- One of two pins that locate a tool on a robot's tool changer and carry its twist.
- Datum: mating face z = 0, tool toward +z.
- Held in a steel flange from z 0 to −5, in a 4 mm H6 through hole with a 0.3 mm chamfer; nothing may stand out behind.
- Enters a 4 mm H6 hole in the tool: 0.4 mm lead, straight to z 6, then a 3.5 mm clearance hole to z 9.5.
- Play must be at least 0.02 mm, so that every tool enters, and at most 0.04 mm.
- Side load 803 N when coupled.
- The tool can arrive 0.5 mm out of line.
- A tool offered half a turn out has its hole at least 0.48 mm off the pin, and must then stop 5 mm or more short.
- 1,600 a year.

The pin is short and highly stressed, and it wears at each docking, so it is stainless 420, turned, hardened and ground. The load acts about 1.45 mm above the face, and the flange's chamfer adds 0.3 mm of lever. Bending is 803 × 1.75 / 6.35 mm³ = 221 MPa, modest for hardened steel.

The 4.015 mm shank is a press fit through the flange's full 5 mm and ends flush. The locating land is 3.98 mm, ground to h6, which gives 0.02 to 0.036 mm of play. It is only 2.5 mm high, so the tool frees itself early when it leaves.

Above the land the pin tapers to a round tip of 1.4 mm radius at 9 mm. This leaves 1 mm of lead at the hole's mouth. The taper is slow on purpose: with a hole 0.48 mm off line, the pin jams on its edge with the tool still about 6 mm away.

The model, in CadQuery:

```python
"""Locating pin."""

import math

import cadquery as cq

EDGE = 0.3  # edge break and lead-in
FLANGE_T = 5
PIN_D, PIN_PLAY, PIN_LAND, PIN_H, PIN_TIP_R = 4, 0.02, 2.5, 9, 1.4
PIN_PRESS = 0.015  # r6 in H6, through the flange and flush with its back

r, shank, ball_z = (PIN_D - PIN_PLAY) / 2, (PIN_D + PIN_PRESS) / 2, PIN_H - PIN_TIP_R
tip_mid = PIN_TIP_R * math.sqrt(0.5)

pin = (
    cq.Workplane("XZ")
    .moveTo(0, -FLANGE_T)
    .lineTo(shank - EDGE / 2, -FLANGE_T)
    .lineTo(shank, EDGE - FLANGE_T)
    .lineTo(shank, -EDGE)
    .lineTo(r, 0)
    .lineTo(r, PIN_LAND)
    .lineTo(PIN_TIP_R, ball_z)
    .threePointArc((tip_mid, ball_z + tip_mid), (0, PIN_H))
    .close()
    .revolve(360, (0, 0, 0), (0, 1, 0))
)

result = pin
```
